- Pin on a gauge's dial against which the pointer rests at zero; under overpressure the pointer comes round to its other side.
- Datum: the dial's front face.
- Dial: aluminium, 0.6 thick, with a 1.0 mm hole 14 mm from the pointer's axis; permanent joint.
- Pointer: 0.3 thick, underside 2.5 above the face, height uncertain by 0.4. At rest its edge is 0.7 from the hole's centre.
- Room: window 8.4 above the face. Behind the dial, a brass leg's corner lies 1.46 from the hole's centre.
- Load: a hairspring's 0.02 N mm at zero; more, but rarely, under overpressure.
- In full view of the reader.
- 200,000 a year.

The pointer's edge fixes the radius at 0.7, so the pin is 1.4 across. It stands 4.3 above the dial. With the top rounded by 0.3, 4.0 of that is straight, and the pointer's upper side is at 2.8. The 1.2 to spare covers the 0.4 of uncertain height three times.

A slim pin in thin aluminium would soon lean, so a collar 2.5 across and 0.5 high spreads its foot over the dial. The 1.0 tail goes through and is staked behind to a head 1.6 across, which clears the leg's corner by 0.66.

It is cold headed from C260 brass, which stakes without cracking, and nickel-plated because it is seen.

The model, in CadQuery:

```python
"""Stop pin."""

import cadquery as cq

STAKE_H, PIN_D, PIN_HEAD = 0.4, 1, 1.6  # height of the staked head; diameters of the tail and of that head
DIAL_T = 0.6
STOP_D = 1.4
STOP_COLLAR = 2.5
STOP_H, STOP_COLLAR_H = 4.3, 0.5


pin = (
    cq.Workplane("XY", origin=(0, 0, -DIAL_T - STAKE_H))
    .circle(PIN_HEAD / 2)
    .extrude(STAKE_H)
    .faces(">Z")
    .workplane()
    .circle(PIN_D / 2)
    .extrude(DIAL_T)
    .faces(">Z")
    .workplane()
    .circle(STOP_COLLAR / 2)
    .extrude(STOP_COLLAR_H)
    .faces(">Z")
    .workplane()
    .circle(STOP_D / 2)
    .extrude(STOP_H - STOP_COLLAR_H)
    .faces(">Z")
    .edges()
    .fillet(0.3)
)

result = pin
```
